Job: one of a mirrored pair of levers that push a pump's vacuum rod. Datum is the pivot axis and the linkage's mid-plane, with x positive toward the engine.

The link turns on a hardened 9.53 mm bush, where its inner face is 1.8 mm above the mid-plane and the room for it ends at 3.9 mm. The arm pushes its heel on a face at x = 3.5, from y = 14 to 17.5. At x = −67 the pair pushes a rod with a flat 7.1 mm end, centred on the mid-plane and standing at y = −3.5 at rest. The rod moves toward −y as the link turns through 7°.

Each link carries up to 190 N at the rod, so 810 N at the heel. Another rod's end, near x = −55, can come down to y = 1.8 while this link is at rest.

It runs in engine oil at up to 2,000 strokes a minute. Make 20,000 a year of this hand.

Heel, pivot and tip all rub, so the link is 2 mm 16MnCr5, stamped, case hardened, and ground in its 9.6 mm pivot hole. That gives 0.07 mm of play on the bush.

The pair has to meet under a narrow rod. An 18° step near x = −50 brings this tip 1.7 mm inward, to 0.1 mm from the mid-plane, so the two tips push almost centrally.

The tip is crowned with an 8 mm radius. As the link turns 7° the contact stays within 0.5 mm of the rod's axis, which keeps side load off the rod.

The upper edge runs at y = 1.2 past x = −55, leaving about 0.5 mm under the other rod. The depth has to come from below that line. Near x = −56 the link is 6.2 mm deep and the stress is 190 × 11.3 / (2 × 6.2²/6) = about 170 MPa. Toward the pivot it deepens with the moment.

CAD program (FreeCAD, mm):

```python
"""Upper vacuum link. z = 0 is its inner face at the pivot, 1.8 mm above the linkage's mid-plane."""

from math import cos, radians, sin, tan
import FreeCAD as App
import Part
from FreeCAD import Vector

HUB_X = 8.5
HEEL_X = 3.5
LINK_T = 2
LINK_RISE = 1.7
LINK_HOLE = 9.6
LINK_JOGGLE = (-50, 18, 3)
VAC_HOOK = (-67.3, -3.5)  # where the rod bears on the link's crown
CROWN_R, CROWN_L, CROWN_SLOPE = 8, 3, radians(15)
CROWN = [(x, abs(x) * tan(CROWN_SLOPE) + CROWN_R - CROWN_R / cos(CROWN_SLOPE), r) for x, r in ((-CROWN_L, 1), (0, CROWN_R), (CROWN_L, 1))]
VAC_TIP = [(VAC_HOOK[0] + x, VAC_HOOK[1] + y, r) for x, y, r in CROWN]
HEEL_Y = (14, 17.5)  # where the arm bears
HEEL = [(HUB_X - 0.5, -HUB_X, 7.5), (HUB_X - 0.5, 4, 6), (HEEL_X - 1, 10.3, 4), (HEEL_X, HEEL_Y[0], 3), (HEEL_X, HEEL_Y[1], 1)]
VAC_LINK = [*HEEL, (-1, HEEL_Y[1], 8), (-39, 1.2, 15), (-56, 1.2, 20), (VAC_TIP[0][0], 3, 1.5), *VAC_TIP, (-61, -3, 10), (-47, -HUB_X, 12)]


def outline(corners):
    """A face from corners (x, y) or (x, y, radius)."""
    points = [Vector(c[0], c[1], 0) for c in corners]
    edges = []
    ends = []
    for i, corner in enumerate(corners):
        point = points[i]
        if len(corner) == 2:
            ends.append((point, point))
            continue
        radius = corner[2]
        back = (points[i - 1] - point).normalize()
        ahead = (points[(i + 1) % len(points)] - point).normalize()
        half = back.getAngle(ahead) / 2
        start = point + back * (radius / tan(half))
        middle = point + (back + ahead).normalize() * (radius / sin(half) - radius)
        end = point + ahead * (radius / tan(half))
        ends.append((start, end))
    for i, (start, end) in enumerate(ends):
        edges.append(Part.LineSegment(ends[i - 1][1], start).toShape())
        if len(corners[i]) == 3:
            radius = corners[i][2]
            bisector = ((start + end) * 0.5 - points[i]).normalize()
            half = bisector.getAngle(start - points[i])
            middle = points[i] + bisector * (radius / sin(half) - radius)
            edges.append(Part.Arc(start, middle, end).toShape())
    return Part.Face(Part.Wire(edges))


def band(x, angle, radius, rise, thickness):
    """The section of a sheet that steps up from -rise to 0 around x."""
    run = rise / tan(radians(angle)) / 2
    shift = thickness * tan(radians(angle / 2)) / 2
    return outline([
        (-200, -rise),
        (x + shift - run, -rise, radius + thickness),
        (x + shift + run, 0, radius),
        (200, 0),
        (200, thickness),
        (x - shift + run, thickness, radius + thickness),
        (x - shift - run, thickness - rise, radius),
        (-200, thickness - rise),
    ])


section = band(*LINK_JOGGLE, LINK_RISE, LINK_T)
section.Placement = App.Placement(Vector(0, 50, 0), App.Rotation(Vector(1, 0, 0), 90))
sheet = section.extrude(Vector(0, -100, 0))

link = outline(VAC_LINK).extrude(Vector(0, 0, LINK_T + LINK_RISE))
link.translate(Vector(0, 0, -LINK_RISE))
hole = Part.makeCylinder(LINK_HOLE / 2, LINK_T + LINK_RISE + 2, Vector(0, 0, -LINK_RISE - 1))

result = link.cut(hole).common(sheet)
Part.show(result)
```
